The floating shell of a robotic mower stands on four posts. This is each post's foot: it rises when someone lifts the shell, and a sensor notices. Heights are in mm from the top of its well.

- Well: ⌀17.6 at its floor, 16.5 deep.
- A cap closes the well at 0, with an ⌀11.35 hole.
- Travel: 5 upward, then a firm stop against the cap.
- Return spring: ⌀15.6 outside, 0.8 wire, 14 long when fitted under the cap.
- Above, a coil spring that bends in collisions starts at 7.5: 1.6 wire, 7.8 bore, pitch 2.4, open ends. It must hold without further parts.
- Magnet ⌀6 x 6, lower face at -13.5, glued in from below.
- Carries 3 N of shell weight, plus knocks; no grease.
- 80,000 a year.

Three diameters do most of the work. A foot of ⌀16.6, 2.5 mm thick, guides the plunger in its well and leaves exactly 14 mm for the return spring. A ⌀12.7 shoulder centres that spring and ends 5 mm below the cap, so it is also the stop. An ⌀11 stem passes through the cap.

On top stands a 5 mm stud with a round thread that matches the coil spring. Its root is 0.06 mm larger than the spring's bore, so the spring is screwed on and grips by itself.

PA6 slides dry and is tough enough for the knocks. The mould parts along the axis, which frees the thread without unscrewing. A core pin from below forms the 6.12 mm pocket for the magnet, with a seat at -7.5 that sets its height, and a narrower hole above it that thins the stem's core.

The model, in CadQuery:

```python
"""Post plunger. As it sits in its well, with the top of the well at z = 0."""

import math
import cadquery as cq

LIFT = 5
POST_WELL = (17.6, 16.5)
PLUNGER_D, PLUNGER_FLANGE, STUD_D, STUD_LENGTH = 11, (16.6, 2.5), 8.9, 5
BEND_R = 4.7
BEND_WIRE = 1.6
BEND_PITCH = 2.4
BEND_SPRING_Z = 7.5
LIFT_MAGNET, LIFT_MAGNET_Z = (6, 6), -13.5  # just above its sensor, so that all of the lift takes it away


def cone(height, angle):
    """How much a drafted face leans over that height."""
    return height * math.tan(math.radians(angle))


def peg(x, y, root, tip, d, angle=1.0):
    """An upright boss or core pin from height root to height tip, d across at its tip."""
    way, length = cq.Vector(0, 0, math.copysign(1, tip - root)), abs(tip - root)
    return cq.Workplane(obj=cq.Solid.makeCone(d / 2 + cone(length, angle), d / 2, length, cq.Vector(x, y, root), way))


def turned(profile):
    """An outline of radii and heights, turned about z."""
    return cq.Workplane("XZ").polyline(profile).close().revolve(360, (0, 0, 0), (0, 1, 0))


def coils(radius, wire, turns, start=0):
    """Turns of round wire at the bump spring's pitch; turn 0 begins on z = 0, on the x axis."""
    path = cq.Wire.makeHelix(BEND_PITCH, turns * BEND_PITCH, radius, cq.Vector(0, 0, BEND_WIRE / 2 + start * BEND_PITCH))
    section = cq.Plane(origin=path.positionAt(0), xDir=(1, 0, 0), normal=path.tangentAt(0))
    return cq.Workplane(section).circle(wire / 2).sweep(path, isFrenet=True)


def threaded_stud():
    """It stands on z = 0. The bump spring is screwed onto its round thread, and grips the root."""
    stud = turned([(0, 0), (STUD_D / 2, 0), (STUD_D / 2, STUD_LENGTH - 0.8), (STUD_D / 2 - 0.7, STUD_LENGTH), (0, STUD_LENGTH)])
    stud = stud.rotate((0, 0, 0), (0, 0, 1), 180)
    for turn in (-1, 0, 1):
        stud = stud.cut(coils(BEND_R + 0.07, BEND_WIRE + 0.08, 1, turn))
    return stud


low, (flange, thick) = -POST_WELL[1], PLUNGER_FLANGE
r, pocket, seat = PLUNGER_D / 2, LIFT_MAGNET[0] / 2 + 0.06, LIFT_MAGNET_Z + LIFT_MAGNET[1]
plunger = (
    turned([(pocket + 0.1, low), (flange / 2, low), (flange / 2, low + thick), (r + 0.85, low + thick), (r + 0.85, -LIFT), (r, -LIFT),
            (r, BEND_SPRING_Z), (0, BEND_SPRING_Z), (0, seat), (pocket, seat)])
    .union(threaded_stud().translate((0, 0, BEND_SPRING_Z)))
    .cut(peg(0, 0, seat, BEND_SPRING_Z + STUD_LENGTH - 2, 3.8, 0.6))
)

result = plunger
```
